A magnet ring tells a robot's wrist joint its angle. It needs a carrier at the end of the joint's central tube that can be taken off for service and goes back to exactly the same place.

Zero is the tube's end face; minus is down the tube.
- Tube: Ø9.59 outside, Ø8 inside. A Ø7.8 liner stands out of its end. At −1.35 it has a conical seat, Ø1.4, for the 90° point of an M2 × 2.5 set screw.
- Magnet ring: Ø26 × Ø14 × 1.5, bonded on, lower face at −3.9. The read head's face is at −1.9 and allows a gap of 0.5 ± 0.3.
- Circuit board: underside at +1.1.
- Below, a nut spins at up to 3,030 rpm. Its recess is Ø27.4, with the floor at −5.9 and the rim at −3.6.
- The ring's track has a radius of 10 mm, and the drill is 0.4 m from the joint.

Make 300 a year.

If the ring shifts sideways by 0.005 mm, the reading changes by 0.005 / 10 = 0.0005 rad, or 0.2 mm at the drill. So the hub must be centred closely and always pulled the same way.

The bore is Ø9.6, which leaves 0.01 mm on the tube. An inner lip, 0.6 thick, rests on the tube's end and sets the read head's gap. The lip's Ø8 hole lets the liner through, and its top stays 0.5 under the board.

The M2 thread lies at −1.3, slightly above the seat in the tube. The cone point therefore draws the hub down, clocks it and pushes it to one side each time. The wall there is 2.2 mm, over five turns of thread, and the screw ends inside it.

A flange Ø26 and 1 mm thick carries the magnet ring, with a Ø13.98 boss to centre it. The flange runs 0.7 from the spinning nut's recess and 1 above its floor.

I turn it from free-cutting steel, which holds such a small thread well, and blacken it.

The model, in build123d:

```python
"""Small encoder hub. z = 0 is the joint's output face; the tube's end, the brief's zero, lies at z = 82.4."""

import math
from dataclasses import dataclass
from build123d import *

BOND = 0.2  # bonded tube joints, on the diameter
PITCH = {2: 0.4, 2.5: 0.45, 3: 0.5, 4: 0.7, 5: 0.8, 6: 1, 8: 1.25, 12: 1.75}
POST_H = 16
BOARD_T = 1.6
UPPER_POST_H = 8
STAR_LIFT = 0.5
STAR_T = 2
SHAFT_OUT = 9
RELIEF_W = 1.1
MOTOR_PLUG = (9, 9, 6.5)
MOTOR_PITCH = 3
POLE_HOLE = 1.6
TERMINAL, TERMINAL_PITCH, TERMINAL_HOLE = (9, 15, 11.4), 5, 1.3  # the large motors' terminal block: length, width, height; its pins and their holes
TERMINAL_Y = -17.5
TERMINAL_FRONT = 4
READ_HEAD = (5, 8, 3)
MAGNET_GAP, OPTIC_GAP, MAGNET_T, DISC_T = 0.5, 1.5, 1.5, 1
HUB_T, HUB_LIP, HUB_CLEAR = 1, 0.6, 0.5  # the encoder hub: under the magnet ring, over the cable tube's end, from the board
MAGNET_PLAY = 0.02
HUB_SCREW = 2
HUB_SCREW_AT = 105
PILOT_UNDER = 0.4
BUSH_GAP = 0.5
SEAL_W = 3
SNAP_GROOVE = 1.3


class JointSize:
    """One size of joint. Heights run along its axis from the output face to the lid; the branch points to +x."""

    def __init__(s, **sizes):
        vars(s).update(sizes)
        s.pitch = 360 / s.ways
        s.room_d = s.barrel_d - 2 * s.wall
        s.seam_z, s.top_z = s.branch_z + s.seam_rise, s.branch_z + s.lid_rise
        s.groove_d, s.socket_depth = s.branch_d - 2 * s.band_t, s.spigot_len + 0.5
        s.mouth_d = s.rim_d + 1
        s.ring_z = s.web_t + s.roller_w
        s.can_z = s.ring_z + s.ring_t
        s.front_z = s.gear_top + s.front_lift
        s.can_top = s.plate_z - s.plate_t
        s.rear_z = s.plate_z - 2.5 - s.ball_w
        s.star_z = s.plate_z + STAR_LIFT
        s.nut_z = s.star_z + STAR_T + s.friction_h
        s.thread_z = s.nut_z + RELIEF_W
        s.shaft_top = s.plate_z + SHAFT_OUT
        s.boss_z = s.rear_z - SNAP_GROOVE - 1.5
        s.liner_d = s.tube_d - 2 * s.tube_wall - BOND
        s.board_z = s.plate_z + POST_H
        s.magnet_z = s.board_z - READ_HEAD[2] - MAGNET_GAP - MAGNET_T
        s.disc_z = s.board_z - READ_HEAD[2] - OPTIC_GAP - DISC_T
        s.magnet_r, s.track_r = (s.magnet_d + s.magnet_bore) / 4, (s.disc_d + s.disc_bore) / 4
        s.hub_top = s.board_z - HUB_CLEAR
        s.tube_top, s.tube_pilot = s.hub_top - HUB_LIP, s.tube_d - PILOT_UNDER
        s.hub_screw_z = s.magnet_z + MAGNET_T + HUB_SCREW / 2 + 0.1
        s.bush_z = s.shaft_top - SEAL_W - BUSH_GAP - s.bush_l
        s.board_top = s.board_z + BOARD_T
        s.post_top = s.board_top + UPPER_POST_H
        s.notch_x = s.waist_d / 2 + 0.2 + s.notch_w / 2
        s.bend = 3 * s.bus_d + 0.3
        s.out_plug_x, s.in_plug_x = s.notch_x - s.bend - 1, -s.bend - 2
        s.phase_bend = 3.6 * s.phase_d + 0.3
        s.motor_plug, s.motor_pitch, s.motor_hole = (TERMINAL, TERMINAL_PITCH, TERMINAL_HOLE) if s.terminal else (MOTOR_PLUG, MOTOR_PITCH, POLE_HOLE)
        s.motor_plug_y = TERMINAL_Y - TERMINAL_FRONT if s.terminal else s.phase_bend + 1.5 - s.lead_r
        s.motor_pole_y = TERMINAL_Y if s.terminal else s.motor_plug_y + MOTOR_PLUG[0] - 2.5


SMALL = JointSize(  # J4 to J6, strain wave gear of size 14
    name="Small", barrel_d=77, branch_d=75, wall=3.5, blend=8, branch_z=45, branch_x=49.65, seam_rise=27, lid_rise=56, lid_round=6, ways=3,
    band_w=8.8, band_t=1.2, spigot_d=62, spigot_bore=51, spigot_len=8.5, collar_bore=57, screw=3, ring_count=6, ring_len=10, align_len=6,  # coupling
    rim_d=68, rim_t=3.5, hub_d=46, web_t=7, pilot_d=18, hub_screw=3, hub_count=6, hub_circle=36, hub_len=10, tube_d=10, tube_wall=1, tube_grip=0.02,  # output
    roller_w=10, race_d=48, gear_d=50, cup_d=36, spline_w=7, gear_top=35, bolt_circle=62, gear_quarters=(1, 3), gear_len=16, ring_t=7,  # gear
    can_d=68, waist_d=55, foot_t=3, can_screw=2.5, can_circle=60, can_len=8, brim_t=6, notch_w=7, front_lift=3.5, plate_z=67.5, plate_t=6.5, rear_len=12,  # motor can
    stator_d=50, coil_d=46.5, gap_d=30, iron_z=47, iron_h=8, coil_h=3.5, rotor_bore=21, pin_r=21.5, lead_r=22, star_root=16, arm_w=4,  # motor and brake
    ball_bore=17, ball_d=26, ball_w=5, ball_ring=19.9, shaft_bore=11, nose_d=16, nose_flats=14, clip_d=15.2, clip_t=1, groove_w=1.1, snap_d=27, seal_d=14, bush_d=13, bush_l=10,  # shaft in two sealed 6803
    friction=(29.7, 17.4, 0.4), nested=1, friction_free=1.1, friction_h=0.6, friction_n=83,  # one disc spring: the brake's star wheel slips at 0.22 Nm
    nut_d=33, disc_d=35, disc_bore=29, magnet_d=26, magnet_bore=14,  # encoders
    board_d=67, board_bore=8.5, post_circle=59, wire_d=1.8, bus_d=2.4, phase_d=1.3, sleeve_d=4, terminal=False,
)


@dataclass
class Holes:
    """Like holes. Each place is a plane at the mouth, with z out of the material."""

    name: str
    places: list
    d: float
    depth: float
    kind: str = "drill"  # or tap, ream
    blind: bool = False
    head: tuple = ()  # counterbore: diameter, depth
    sink: float = 0  # countersink: diameter
    pitch: float = 0

    def __post_init__(self):
        self.pitch = self.pitch or (PITCH[self.d] if self.kind == "tap" else 0)
        self.core = {"drill": self.d, "tap": round(self.d - self.pitch + 0.004, 1), "ream": round(self.d - 0.2, 1)}[self.kind]
        self.drilled = self.depth + {"drill": 0, "tap": 2 * self.pitch, "ream": 1}[self.kind]


def polar(r, angle):
    return r * math.cos(math.radians(angle)), r * math.sin(math.radians(angle))


def circle_of(d, count, first=0):
    return [polar(d / 2, first + 360 * k / count) for k in range(count)]


def around(d, z, count, first=0):
    return [Plane((x, y, z), x_dir=(0, 0, 1), z_dir=(x, y, 0)) for x, y in circle_of(d, count, first)]


def contour(outside, inside):
    """The half section of a round piece. Both lists rise, in (diameter, height); a third number chamfers that corner."""
    rough, points = [(p[0] / 2, *p[1:]) for p in (*outside, *reversed(inside))], []
    for k, (r, z, *size) in enumerate(rough):
        for other in (rough[k - 1], rough[(k + 1) % len(rough)]) if size else ():
            f = size[0] / math.dist((r, z), other[:2])
            points.append((r + (other[0] - r) * f, z + (other[1] - z) * f))
        points += [] if size else [(r, z)]
    return points


def turn(points, mode=Mode.ADD):
    """Revolves a half section about z."""
    with BuildSketch(Plane.XZ, mode=Mode.PRIVATE) as half:
        Polygon(*points, align=None)
    revolve(half.sketch, axis=Axis.Z, mode=mode)


def drill(*groups):
    for h in groups:
        mouth = [(h.head[0] / 2, 0.3), (h.head[0] / 2, -h.head[1]), (h.d / 2, -h.head[1])] if h.head else [(h.d / 2, 0.3)]
        mouth = [(h.sink / 2 + 0.3, 0.3), (h.d / 2, (h.d - h.sink) / 2)] if h.sink else mouth
        step = [(h.core / 2, -h.depth), (h.core / 2, -h.drilled)] if h.kind != "drill" else []
        floor = [(h.d / 2, -h.depth), *step, (0, -h.drilled - 0.3 * h.core)] if h.blind else [(h.d / 2, -h.depth - 0.3), (0, -h.depth - 0.3)]
        with BuildPart(mode=Mode.PRIVATE) as cutter:
            turn([(0, 0.3), *mouth, *floor])
        with Locations(*h.places):
            add(cutter.part, mode=Mode.SUBTRACT)


def turned(points, *holes):
    """A round piece with its holes."""
    with BuildPart() as piece:
        turn(points)
        drill(*holes)
    return piece.part


def encoder_hub_section(s):
    low, boss, lip = s.magnet_z - HUB_T, s.magnet_bore - MAGNET_PLAY, s.tube_d - 2 * s.tube_wall
    outside = [(s.magnet_d, low, 0.2), (s.magnet_d, s.magnet_z), (boss, s.magnet_z), (boss, s.hub_top, 0.3)]
    return contour(outside, [(s.tube_pilot, low, 0.3), (s.tube_pilot, s.tube_top), (lip, s.tube_top), (lip, s.hub_top)])


def hub_thread(s):
    return Holes("set screw", around(s.magnet_bore - MAGNET_PLAY, s.hub_screw_z, 1, HUB_SCREW_AT), HUB_SCREW, (s.magnet_bore - s.tube_pilot) / 2, "tap")


s = SMALL

result = turned(encoder_hub_section(s), hub_thread(s))
```
